To set the radiator of a diesel generator set onto its frame, a hoist lifts it by one lug near the top of each of its two uprights. The upright is a channel of 3 mm steel, open outward, with 149 clear between its flanges; taking the web's outer face at the upright's top end as datum, the web closes the end of the radiator's top tank from 22 to 132 below, and the machine's width allows 55 outward. Slings hang plumb from a beam, each with a shackle of 19 pin and eyes 40 across, and since the dry radiator weighs about 200 kg and may hang on one side for a moment, each lug must hold 2 kN; we need 400 a year, for indoor use.

The lug must pass 2 kN into a web only 3 mm thick, so the joint matters more than the lug. I cut it by laser from 8 mm S235 and weld it upright to the middle of the web, where the shackle has room on both sides.

The 22 hole takes the 19 pin freely. Its centre is 28 out from the web, so the shackle's eyes, 20 in radius, clear the web by 8. Above the hole 13 of metal remains: 2,000 / (2 x 13 x 8) = 10 MPa in shear.

The load's offset gives 2,000 x 28 = 56 N m at the weld. The root is therefore 80 high, which keeps push and pull on the web near 56,000 / 53 = 1.1 kN; a root of 40 would double them. It also crosses the tank's top, which props the web. Toward the tip the lug tapers to 40 high, and it ends 52 from the web, inside the width limit.

CAD program (build123d, mm):

```python
"""Column lug. The web's outer face lies at y = 610, with y outward; z = 0 is the upright's top end, and x = 0 the middle of the web."""

from math import acos, sin, tan
from build123d import *

RIB_T = 8
RADIATOR_Y = 607
COLUMN_T = 3
COLUMN_LIP_Y = 648
ADD = Mode.ADD


def bent_line(points, radii, closed=False):
    """Straights through the points, with a tangent arc at each corner that has a radius."""
    points, corners, edges = [Vector(p) for p in points], [], []
    for k, (corner, radius) in enumerate(zip(points, radii)):
        if radius and (closed or 0 < k < len(points) - 1):
            back, on = (points[k - 1] - corner).normalized(), (points[(k + 1) % len(points)] - corner).normalized()
            half = acos(back.dot(on)) / 2
            corners.append((corner + back * (radius / tan(half)), corner + (back + on).normalized() * (radius / sin(half) - radius), corner + on * (radius / tan(half))))
        else:
            corners.append((corner,))
    for k, corner in enumerate(corners):
        if len(corner) == 3:
            edges.append(Edge.make_three_point_arc(*corner))
        following = corners[(k + 1) % len(corners)][0]
        if (closed or k < len(corners) - 1) and (following - corner[-1]).length > 1e-6:
            edges.append(Edge.make_line(corner[-1], following))
    return Wire(edges)


def outline(corners, radius=0):
    """A closed outline through corners (u, v) or (u, v, radius)."""
    return bent_line([c[:2] for c in corners], [c[2] if len(c) > 2 else radius for c in corners], closed=True)


def circle(d, u=0, v=0):
    return Wire.make_circle(d / 2, Plane(origin=(u, v, 0)))


def prism(axis, shape, start, end, mode=ADD, holes=()):
    """Extrudes an outline along X (drawn in y, z), Y (x, z) or Z (x, y)."""
    plane, way = {"X": (Plane.YZ, Vector(1, 0, 0)), "Y": (Plane.XZ, Vector(0, 1, 0)), "Z": (Plane.XY, Vector(0, 0, 1))}[axis]
    sketch = Face(shape if isinstance(shape, Wire) else outline(shape), list(holes))
    add(Solid.extrude(Pos(way * start) * plane.location * sketch, way * (end - start)), mode=mode)


with BuildPart() as lug:
    prism("X", [(RADIATOR_Y + COLUMN_T, 0), (COLUMN_LIP_Y + 14, 0, 10), (COLUMN_LIP_Y + 14, -40, 10), (RADIATOR_Y + COLUMN_T, -80)], -RIB_T / 2, RIB_T / 2, holes=[circle(22, COLUMN_LIP_Y - 10, -24)])

result = lug.part
```
